- One half of a clamp that ties a crossbar to a landing leg. The other half closes on it from the opposite side; the split plane holds both tube axes.
- Datum: where the two axes meet.
- Leg: tube, 26 mm outside, running straight through.
- Crossbar: tube, 20 mm outside, leaving the leg 6.7° above square. It ends 16 mm from the leg's axis and has a 3.4 mm cross hole 44 mm out.
- The other half has pilot holes for 2.9 mm thread-forming screws at that hole and at 21 mm out, 24 mm above and below.
- A hard landing spreads the legs and pulls the bar with about 200 N.
- Wet, dirty, washed daily. 160,000 a year.

Two things have to hold: the grip on the leg, and the pull along the bar. The leg is gripped by friction over a sleeve 62 mm long with a 3 mm wall. The half stops 0.25 mm short of the split plane, so the screws squeeze the tube before the halves meet.

The bar does not rely on friction. One screw passes through it, and this half takes about 100 N of the 200. On 2.9 × 4.3 mm of plastic outside the bar that is 8 MPa.

PA6-GF30 is stiff enough for this and does not corrode against the tubes. Split on the tube axes, the half draws straight out of a two-part mould with no slides. A 3 mm web fills the corners between leg and bar, and three bosses give the screw heads flat seats. Their holes are 3.2 mm, so the threads form only in the other half.

CAD program (build123d, mm):

```python
"""Tee cap."""

from build123d import *

DRAFT = 1
CLAMP_GAP = 0.25
SKID_D = 26
CROSSBAR_D = 20
TEE_SCREWS = [(21, -24), (21, 24), (44, 0)]


def at(place, x=0, y=0, z=0):
    return (place * Pos(x, y, z)).position


TEE_BRANCH = Rot(0, -6.7, 0)
CUT = Mode.SUBTRACT
ACROSS = Plane.XZ  # sketch x and z; levels run toward -y


def outline(points, radius=0):
    """A polygon with rounded corners; a point's third number is its own radius."""
    if sum(a[0] * b[1] - a[1] * b[0] for a, b in zip(points, [*points[1:], points[0]])) < 0:
        points = points[::-1]
    with BuildSketch() as sketch:
        Polygon(*[p[:2] for p in points], align=None)
        for x, y, r in ((*p, radius)[:3] for p in points):
            if r:
                fillet(sketch.vertices().sort_by_distance((x, y, 0))[0], r)
    return sketch.sketch


def discs(d, *spots):
    with BuildSketch() as sketch:
        with Locations(*(spots or [(0, 0)])):
            Circle(d / 2)
    return sketch.sketch


def prism(sketch, start, end, draft=0, on=Plane.XY):
    """The sketch extruded from level start to level end of a plane, narrowing by the draft."""
    with BuildPart() as feature:
        extrude(sketch, abs(end - start), taper=draft)
        if end < start:
            mirror(about=Plane.XY, mode=Mode.REPLACE)
    return feature.part.moved(Location(on) * Pos(0, 0, start))


def pad(sketch, start, end, draft=0, on=Plane.XY, mode=Mode.ADD):
    add(prism(sketch, start, end, draft, on), mode=mode)


def pocket(sketch, start, end, draft=0, on=Plane.XY):
    pad(sketch, start, end, draft, on, CUT)


def trim(point, normal):
    """Cuts off all that lies beyond a plane."""
    split(bisect_by=Plane(point, z_dir=normal), keep=Keep.BOTTOM)


PILOT = 2.3
TEE_BOSS, TEE_LENGTH = (7, 7, 14.5), 54
TEE_SPOTS = [*TEE_SCREWS[:2], tuple(at(TEE_BRANCH, TEE_SCREWS[2][0]))[::2]]
side = 1

branch = TEE_BRANCH * Rot(0, 90, 0)
with BuildPart() as tee:
    Cylinder(SKID_D / 2 + 3, 62)
    pad(discs(CROSSBAR_D + 6), 0, TEE_LENGTH, on=branch)
    pad(outline([(10, -30), (24, -30, 4), (42, 4), (24, 30, 4), (10, 30)]), 0, -side * 3, DRAFT, ACROSS)
    for spot, high in zip(TEE_SPOTS, TEE_BOSS):
        pad(discs(7.5, spot), 0, -side * high, DRAFT, ACROSS)
    Cylinder(SKID_D / 2, 64, mode=CUT)
    pocket(discs(CROSSBAR_D + 0.3), 0, TEE_LENGTH, on=branch)
    pocket(discs(3.2 if side > 0 else PILOT, *TEE_SPOTS), -20, 20, on=ACROSS)
    trim((0, side * CLAMP_GAP, 0), (0, -side, 0))

result = tee.part
```
